- This is the moving part of a drip valve. It holds a sample cartridge on top and meters the liquid below.
- Datum: top face of the lid, upward positive.
- Cartridge: male Luer slip tip, 6% taper; needs a socket with a mouth of 4.27 to 4.315 mm, at least 7.5 deep.
- Fixed barrel: 13 mm diameter, top at +14, M7 x 0.75 thread inside from +5 to +14.
- PTFE seat: 60° cone closing to a 2.2 mm hole at -0.8. Above the cone is a sleeve, 4.2 mm bore, from +0.9 to +5.2. The sleeve must keep liquid off the thread and hold the setting.
- Fully open within one turn, with a passage of at least 0.8 mm².
- Finger torque up to 150 N mm; unscrews completely for soaking.
- Methanol, acetonitrile, water; 24,000 a year.

Liquid has to get from a socket on the axis to the outside of a sealing cone, without reaching the thread. So the bore is blind. A 1 mm cross hole at +1.3 lets liquid out both sides, 1.57 mm² in all, into the space round a 3.4 mm tip.

Above the hole, a 4.3 mm land sits 0.1 tight in the sleeve. It seals the thread and drags enough to hold the setting. It stays in the sleeve for 2.3 mm of lift, about three turns.

The tip's 60° cone matches the seat. One turn lifts it 0.75 mm, which opens a gap of 0.375 mm, about 2.2 mm² round the outlet.

The stem is moulded in medical PP on a polished pin, which gives the 4.29 mm Luer mouth, 8 deep. Splits form thread and neck but leave no seam on land or cone. The cross hole is drilled afterwards. The 10 mm head stands 3.5 mm above the barrel for the fingers.

CAD program (FreeCAD, mm):

```python
"""Port stem."""

from math import radians, tan
import FreeCAD as App
import Part
from FreeCAD import Vector

DRAFT = 0.5
EDGE = 0.5  # chamfers on thread and neck, and the round on top of the head
PRESS = 0.1  # interference between plastic pieces, on the diameter
LUER_TAPER = 0.06
LUER_MOUTH = 4.29
LUER_L = 8
BARREL_H = 14
PORT_BORE = 2.2
SEAT_Z = -2.5
SEAT_FLOOR, SEAT_ANGLE = 1.7, 60
SLEEVE_D = 4.2  # the cup's wall grips the stem above its side hole: it keeps the thread dry, and holds the setting
STEM_THREAD = 7
STEM_THREAD_Z = 5.8
HEAD_D, HEAD_H, NECK_D, STEM_TOP = 10, 7, 6, 24.5
TIP_D, TIP_FLAT, TIP_TOP, STEM_LAND_Z = 3.4, 1.4, 2.2, 2.9
STEM_BORE, SIDE_HOLE, SIDE_HOLE_Z = 1.5, 1, 1.3
POINT = 118  # drill point


def revolved(*points):
    """Round piece, from the (diameter, z) points of its half section."""
    half = [Vector(d / 2, 0, z) for d, z in points]
    face = Part.Face(Part.makePolygon(half + half[:1]))
    return face.revolve(Vector(0, 0, 0), Vector(0, 0, 1), 360)


def point_depth(d, angle=POINT):
    return d / 2 / tan(radians(angle / 2))


SEAT_APEX = SEAT_FLOOR - point_depth(PORT_BORE, SEAT_ANGLE)
drill = True

tip, cone = [SEAT_Z + SEAT_APEX + point_depth(d, SEAT_ANGLE) for d in (TIP_FLAT, TIP_D)]  # its cone lies in the seat's
head, socket, floor = STEM_TOP - HEAD_H, STEM_TOP - LUER_L, SIDE_HOLE_Z - 0.7 * SIDE_HOLE

stem = Part.makeCone(HEAD_D / 2, HEAD_D / 2 - HEAD_H * tan(radians(DRAFT)), HEAD_H, Vector(0, 0, head))
stem = stem.makeFillet(EDGE, [e for e in stem.Edges if e.CenterOfMass.z > STEM_TOP - 0.01])
stem = stem.fuse(revolved(
    (0, tip), (TIP_FLAT, tip), (TIP_D, cone), (TIP_D, TIP_TOP), (SLEEVE_D + PRESS, STEM_LAND_Z), (SLEEVE_D + PRESS, STEM_THREAD_Z),
    (STEM_THREAD - 2 * EDGE, STEM_THREAD_Z), (STEM_THREAD, STEM_THREAD_Z + EDGE), (STEM_THREAD, BARREL_H - EDGE),
    (NECK_D, BARREL_H), (NECK_D, head - EDGE), (NECK_D + 2 * EDGE, head), (0, head))).removeSplitter()
stem = stem.cut(revolved(
    (0, STEM_TOP), (LUER_MOUTH, STEM_TOP), (LUER_MOUTH - LUER_TAPER * LUER_L, socket),  # female Luer
    (PORT_BORE, socket - EDGE), (STEM_BORE, floor), (0, floor)))
if drill:
    stem = stem.cut(Part.makeCylinder(SIDE_HOLE / 2, HEAD_D, Vector(-HEAD_D / 2, 0, SIDE_HOLE_Z), Vector(1, 0, 0)))

result = stem
Part.show(result)
```
